- Narrows a gap in a preloaded flexure frame, so that a knock against the drive direction ends before the frame's thin links yield.
- It is bonded to the flat top of a horn, 3.5 mm wide and 8 mm deep. The opposing stop is a toe on the frame's leg, over the horn's outer edge.
- The gap is 0.48 mm in one kind of frame and 0.54 mm in two others, once the preload is on. One part should suit all.
- Normal motion closes the gap by 0.02 mm; tolerances, heat and a 15 N load need further room. The return must stop within 0.3 mm.
- It goes in from the frame's open face after the preload is set.
- Three frames per stage, two horns each: 1,800 a year.

The thickness does the work. Foil of 0.3 mm leaves 0.48 - 0.3 = 0.18 mm in one frame and 0.24 mm in the others, less the glue line. Both exceed the 0.02 mm of normal motion and stay inside the 0.3 mm limit, so one part serves all three frames.

At 3.5 mm it covers the horn's full width and so reaches under the toe at the outer edge. Its 5 mm length leaves 1.5 mm of the horn free at each end.

304 foil is bought to thickness and laser cut, so no machining touches the size that matters. Tumbling removes the burrs, which would otherwise eat into the gap. Contact is rare and only in compression.

The model, in FreeCAD:

```python
"""Stop shim."""

import FreeCAD as App
import Part
from FreeCAD import Vector

STOP_W, STOP_L, STOP_T = 3.5, 5, 0.3  # a shim on each horn narrows the gap under the toe, so that it shuts before the links yield

shim = Part.makeBox(STOP_W, STOP_L, STOP_T, Vector(-STOP_W / 2, -STOP_L / 2, 0))

result = shim
Part.show(result)
```
